The rear end of an oil-filled underwater thruster closes the motor's can, carries the 8 mm propeller shaft and holds the duct's struts. With the can's end face as datum and z aft, the 48 mm can has a 43 mm mouth 7.5 mm deep, then an M42 x 1 thread to 15.5 mm, sealed by a 40.5 x 1.5 O-ring; a 608 bearing (22 x 7 mm) sits at z = -14 to -7 and takes 40 N of aft thrust, a 16 x 7 mm lip seal sits at z = 0 to 7, and a flanged wet bush, 10 mm outside and 8.1 mm in its bore, enters from the end at z = 77. The struts' collar, 22 mm in the bore, sits at z = 64 to 76, just ahead of a 23 mm propeller hub; 300 are made a year for sea water.

Everything here is round, so the part is turned from 6061-T6 bar and hard-anodised, all but the M42 thread. That is masked and stays bare, in the oil behind the O-ring, since it ties the tail through the can to the vehicle's zinc anodes. Bearing seat, seal seat and spigot are cut in one chucking, which keeps shaft, seal and can on one axis. The bush at the far end has 0.1 mm of play on the shaft and allows for a second chucking.

The spigot is 14 mm long: O-ring groove first, then a relief and 6 mm of M42 x 1 thread. The bearing rests on a shoulder with a 19 mm opening, which touches its outer ring only. Behind the seal the bore narrows to 9 mm and stops it.

Outside, the barrel keeps the can's 48 mm to z = 22. It then drops to a neck that tapers from 32 to 25 mm, so water can reach the propeller's blades. The last 13 mm are turned to 21.94 mm for the collar, which stops against the neck's shoulder.

CAD program (build123d, mm):

```python
"""Thruster tail. z runs aft from the point of the thruster's nose; the can's end face, the brief's datum, lies at z = 144."""

from build123d import *

EDGE = 0.5
CORD_DEPTH = 1.2
CORD_WIDTH = 2
CAN_R = 24
CAN_Z = 45
CAN_L = 99
TAIL_Z = CAN_Z + CAN_L
SPIGOT_L, SPIGOT_R, SPIGOT_THREAD, SPIGOT_GROOVE, SPIGOT_RELIEF = 14, 21.45, (42, 1), 2, 6  # six turns engage, and hold the some 30 N with which the oil, 0.2 bar above the sea, pushes the joint apart
MOUTH_R = 21.5
B608 = (8, 22, 7, 12.5)
BEARING_SHOULDER_R = 9.5
REAR_BEARING_Z = TAIL_Z - SPIGOT_L
SEAL_R, SEAL_W, SEAL_Z = 8, 7, 144
BARREL_END = 169
NECK_Z = 205
NECK_ROOT_R = 16
NECK_R = 12.5
COLLAR_Z = 208
COLLAR_L = 12
COLLAR_SEAT_R = 11
SHAFT_WAY_R = 4.5
BUSH_R = 5
BUSH_L = 7.5
BUSH_FLANGE = 1
SPIDER_Z = COLLAR_Z + COLLAR_L
TAIL_END = SPIDER_Z + 1


def half_section(points):
    """The sketch of a turned piece from (radius, z); a third number is the radius of the arc that leads to its point."""
    with BuildSketch(Plane.XZ) as sketch:
        with BuildLine():
            for a, b in zip(points, points[1:] + points[:1]):
                RadiusArc(a[:2], b[:2], -b[2]) if len(b) > 2 else Line(a[:2], b[:2])
        make_face()
    return sketch.sketch


def groove(r, root, start, end):
    return [(r, start), (root, start), (root, end), (r, end)]


def spigot(shoulder, way):
    """The sealed, threaded spigot that screws into a can, from its shoulder to its end."""
    r = SPIGOT_THREAD[0] / 2
    points = [(SPIGOT_R, 0), *groove(SPIGOT_R, MOUTH_R - CORD_DEPTH, SPIGOT_GROOVE, SPIGOT_GROOVE + CORD_WIDTH),
              (SPIGOT_R, SPIGOT_RELIEF), (r - 0.8, SPIGOT_RELIEF), (r - 0.8, SPIGOT_RELIEF + 2), (r, SPIGOT_RELIEF + 2), (r, SPIGOT_L - 0.7), (r - 0.7, SPIGOT_L)]
    return [(r, shoulder + way * z) for r, z in points]


BUSH_SEAT_L = BUSH_L - BUSH_FLANGE + 1
TAIL_PROFILE = [*spigot(TAIL_Z, -1)[::-1], (CAN_R - 0.3, TAIL_Z), (CAN_R, TAIL_Z + 0.3), (CAN_R, BARREL_END - 3), (CAN_R - 3, BARREL_END), (NECK_ROOT_R + 2, BARREL_END), (NECK_ROOT_R, BARREL_END + 3),
                (NECK_R, NECK_Z), (NECK_R, COLLAR_Z), (COLLAR_SEAT_R - 0.03, COLLAR_Z), (COLLAR_SEAT_R - 0.03, TAIL_END - EDGE), (COLLAR_SEAT_R - EDGE, TAIL_END),
                (BUSH_R + 0.3, TAIL_END), (BUSH_R, TAIL_END - 0.3), (BUSH_R, TAIL_END - BUSH_SEAT_L), (SHAFT_WAY_R, TAIL_END - BUSH_SEAT_L),
                (SHAFT_WAY_R, SEAL_Z + SEAL_W), (SEAL_R, SEAL_Z + SEAL_W), (SEAL_R, REAR_BEARING_Z + B608[2] + 4), (BEARING_SHOULDER_R, REAR_BEARING_Z + B608[2] + 1),
                (BEARING_SHOULDER_R, REAR_BEARING_Z + B608[2]), (B608[1] / 2, REAR_BEARING_Z + B608[2]), (B608[1] / 2, REAR_BEARING_Z + 0.3), (B608[1] / 2 + 0.3, REAR_BEARING_Z)]
points = TAIL_PROFILE

with BuildPart() as piece:
    revolve(half_section(points), Axis.Z)

result = piece.part
```
